An optical sensor has to look down at the panel from the open space beside a beam. It comes with a clamp for a 12 mm round bar. The clamp is 22 mm long and must sit with its middle 172 mm from the beam's vertical face, at right angles to it.

The face has an 8 mm slot with an M8 nut in it. The nut's thread starts 3.3 mm behind the face, and nothing may reach deeper than 11 mm. A washer 1.6 mm thick goes on the face.

Sensor and plug weigh 0.24 kg and ride at up to 5 m/s². The fitter must be able to tighten your part firmly without marking the surface that the clamp slides on. Ten a year, indoors.

The clamp fixes the diameter, so I start from 12 mm bright bar and leave its outside unmachined. Only one end is turned, to an M8 stud. Free-cutting steel suits the thread, and zinc keeps off rust.

The stud is 12.6 mm long: 1.6 for the washer and 11 in the slot, which uses the whole permitted depth. A relief, 6 mm in diameter and 3 long, lets the thread run out before the shoulder, so that the shoulder seats flat on the washer.

The sensor pulls with 0.24 x 14.8 = 3.6 N about 170 mm out, or 0.6 Nm, and the bar's own 0.17 kg adds 0.2 Nm. Even if the relief carried this alone, it would see about 40 N/mm² of bending.

The bar is 185 mm long, enough for the full clamp with a few millimetres beyond. For tightening, a 4 mm cross hole takes a tommy bar. It lies 145 mm from the shoulder, just short of the clamp, so no pliers touch the sliding surface.

The model, in build123d:

```python
"""Sensor rod. Its shoulder on z = 0 bears on a washer, its M8 stud goes into a slot nut; a tommy bar tightens it."""

from build123d import *

WASHER = {6: (6.4, 12, 1.6), 8: (8.4, 16, 1.6), 10: (10.5, 20, 2)}  # bore, outside, thickness
SLOT_REACH = 11  # no screw goes further into a slot
ROD_D = 12
ROD_L = 185
ROD_STUD, ROD_RELIEF, TOMMY_D, TOMMY_Z = SLOT_REACH + WASHER[8][2], (6, 3), 4, 145
UP, DOWN = (Align.CENTER, Align.CENTER, Align.MIN), (Align.CENTER, Align.CENTER, Align.MAX)

with BuildPart() as part:
    Cylinder(ROD_D / 2, ROD_L, align=UP)
    Cylinder(8 / 2, ROD_STUD, align=DOWN)
    chamfer(part.edges().group_by(Axis.Z)[0], 0.8)
    with BuildSketch(Plane.XY):  # thread relief
        Circle(8 / 2)
        Circle(ROD_RELIEF[0] / 2, mode=Mode.SUBTRACT)
    extrude(amount=-ROD_RELIEF[1], mode=Mode.SUBTRACT)
    with Locations(Plane((0, 0, TOMMY_Z), z_dir=(1, 0, 0))):
        Hole(TOMMY_D / 2)

result = part.part
```
